This lid closes a geared wheel leg of a sewer crawler and carries the outer bearings. Measure x down the leg from the driving axle, and z outward from the vehicle's middle plane. The housing's flat face, with an O-ring in it, is at z 69.

- x 0: bearing 25 x 37 x 7 from z 69, on a gear hub that ends at z 76.
- x 54: idler pin, 12 mm, ending at z 73.5.
- x 120: wheel bearing 20 x 37 x 9 from z 69, loaded with 1.4 kN. The 20 mm shaft passes out to the wheel, whose adapter begins at z 85. A 20 x 30 x 5 lip seal must face the water.
- Housing: 4 mm dowels at x 84, y ±29; M4 screws from behind at x 10, y ±35.9 and x 106, y ±44.7, reaching z 75.5.
- Submerged in sewage. 240 a year, one piece for all corners.

All three shaft seats open toward the housing, so I bore them in one set-up and their centres stay true to each other. Plate of 6061, milled and anodised, is light and stiff enough.

The plate is 7 mm thick, which gives the M4 screws 6.5 mm of thread. The axle's bearing uses up that whole thickness, so a low cone 4.5 mm high closes the lid over it. At the wheel, a 44 mm boss rises to z 84, 1 mm short of the adapter. It holds the 9 mm bearing and, from outside, the lip seal. The metal between the two seats is the bearing's shoulder.

The idler pin's hole is blind, with 2 mm left, so it can't leak. Two slip-fit dowel holes place the lid, and the screws only clamp. The outline follows the housing, lugs included, and is symmetrical, so one lid fits near and far sides.

The part in build123d (millimetres):

```python
"""Extension lid."""

from functools import cache
from math import acos, asin, cos, degrees, radians, sin
from build123d import *

NEAR, FAR = -1, 1
SIDES = (NEAR, FAR)
LEAD_IN = 0.5
RING_FIT = 0.02
DOWEL_FIT = 0.03
LEG_LENGTH = 120
LEG_TOP_R = 34
LEG_FOOT_R = 45
CASE_FACE = 69
LID_FACE = 76
LID_BOSS = 84
LUG_ALONG = (10, 106)
LUG_R = 4
TIE_BOSS = (84, 29)
LID_CAP, LID_RING_MARK, WHEEL_BOSS = (42, 34, 4.5), (18, 0.3), (44, 3)
LEG_TEETH = (32, 40, 48)
MODULE = 1.5
LEG_IDLER = MODULE * (LEG_TEETH[0] + LEG_TEETH[1]) / 2
LEG_FLARE = asin((LEG_FOOT_R - LEG_TOP_R) / LEG_LENGTH)
LUGS = [(x, way * round((LEG_TOP_R + x * sin(LEG_FLARE)) / cos(LEG_FLARE) + 0.8, 1)) for x in LUG_ALONG for way in SIDES]
CUT = Mode.SUBTRACT


def on_z(x, y, z, way=1, turn=0):
    return Plane((x, y, z), (cos(radians(turn)), sin(radians(turn)), 0), (0, 0, way)).location


def polar(r, angle):
    return r * cos(radians(angle)), r * sin(radians(angle))


def chamfered(corners):
    """The points of a polygon whose corners (u, v, chamfer) are cut off."""
    points = []
    for k, corner in enumerate(corners):
        here = Vector(*corner[:2])
        if len(corner) > 2:
            points += [here + (Vector(*corners[j % len(corners)][:2]) - here).normalized() * corner[2] for j in (k - 1, k + 1)]
        else:
            points.append(here)
    return points


def section(*corners):
    """Half section of a turned piece; a corner is (diameter, z) or (diameter, z, chamfer)."""
    points = chamfered([(d / 2, *rest) for d, *rest in corners])
    return Face(Wire.make_polygon([(p.X, 0, p.Y) for p in points]))


def disc(u, v, d):
    with BuildSketch() as sketch:
        with Locations((u, v)):
            Circle(d / 2)
    return sketch.sketch


def teardrop(r0, r1, length):
    """Two circles on the u axis and their tangents."""
    angle = degrees(acos((r0 - r1) / length))
    (u0, v0), (u1, v1) = polar(r0, angle), polar(r1, angle)
    with BuildSketch() as sketch:
        with BuildLine():
            ThreePointArc((u0, v0), (-r0, 0), (u0, -v0))
            Line((u0, -v0), (length + u1, -v1))
            ThreePointArc((length + u1, -v1), (length + r1, 0), (length + u1, v1))
            Line((length + u1, v1), (u0, v0))
        make_face()
    return sketch.sketch


def blended(radius, *shapes, less=(), inward=False):
    """Shapes joined, less others, with their sharp outer (or inward) corners rounded."""
    with BuildSketch() as sketch:
        for shape in shapes:
            add(shape)
        for shape in less:
            add(shape, mode=CUT)
        face, sharp = sketch.face(), []
        for vertex in face.vertices():
            here = Vector(vertex)
            ways = [e % 0 if (e @ 0 - here).length < 1e-5 else -(e % 1) for e in face.edges() if not e.is_closed and min((e @ t - here).length for t in (0, 1)) < 1e-5]
            if len(ways) == 2 and (ways[0] + ways[1]).length > 0.05 and face.is_inside(here + (ways[0] + ways[1]).normalized() * 0.05) != inward:
                sharp.append(vertex)
        if sharp:
            fillet(sharp, radius)
    return sketch.sketch


def prism(axis, sketch, start, end, mode=Mode.ADD):
    """Extrudes a sketch along an axis. Its u, v are y, z along "x"; x, z along "y"; x, y along "z"."""
    plane, way = {"x": (Plane.YZ, (1, 0, 0)), "y": (Plane.XZ, (0, 1, 0)), "z": (Plane.XY, (0, 0, 1))}[axis]
    extrude(Location(Vector(way) * min(start, end)) * (plane * sketch), amount=abs(end - start), dir=way, mode=mode)


def turned(place, *corners, mode=Mode.ADD):
    """A round feature about the z of a place."""
    add(place * Solid.revolve(section(*corners), 360, Axis.Z), mode=mode)


def drill(places, *steps, lead=0, above=0):
    """Stepped holes, (diameter, depth) from the mouth down; `above` also clears what stands over the mouth."""
    corners, top = [(0, above), (steps[0][0] + 2 * lead, above)], -lead
    corners += [(steps[0][0] + 2 * lead, 0)] if lead and above else []
    for d, depth in steps:
        corners += [(d, top), (d, -depth)] if (d, top) != corners[-1] else [(d, -depth)]
        top = -depth
    tool = Solid.revolve(section(*corners, (0, top)), 360, Axis.Z)
    add([place * tool for place in places], mode=CUT)


def leg_outline():
    return blended(3.2, teardrop(LEG_TOP_R, LEG_FOOT_R, LEG_LENGTH), *[disc(x, y, 2 * LUG_R) for x, y in LUGS], inward=True)  # the lugs blend in with the cutter's radius


@cache
def make_case_lid():
    (foot, crown, high), (boss, bevel) = LID_CAP, WHEEL_BOSS
    with BuildPart() as lid:
        prism("z", leg_outline(), CASE_FACE, LID_FACE)
        revolve(section((0, LID_FACE), (foot, LID_FACE), (foot, LID_FACE + 0.5), (crown, LID_FACE + high), (0, LID_FACE + high)))
        drill([Pos(0, 0, LID_FACE + high)], LID_RING_MARK)
        turned(Pos(LEG_LENGTH, 0, 0), (0, LID_FACE), (boss, LID_FACE), (boss, LID_BOSS, bevel), (0, LID_BOSS))
        drill([on_z(0, 0, CASE_FACE, -1)], (37 - RING_FIT, 7), (31, 8), lead=LEAD_IN)
        drill([on_z(LEG_IDLER, 0, CASE_FACE, -1)], (12.03, 5), lead=0.3)
        drill([on_z(LEG_LENGTH, 0, CASE_FACE, -1)], (37 - RING_FIT, 9), (28, 10), lead=LEAD_IN)
        drill([on_z(TIE_BOSS[0], way * TIE_BOSS[1], CASE_FACE, -1) for way in SIDES], (4 + DOWEL_FIT, 5), lead=0.3)
        drill([Pos(LEG_LENGTH, 0, LID_BOSS)], (30, 5), lead=LEAD_IN)
        drill([Pos(x, y, LID_FACE) for x, y in LUGS], (4, LID_FACE - CASE_FACE))
    return lid.part


result = make_case_lid()
```
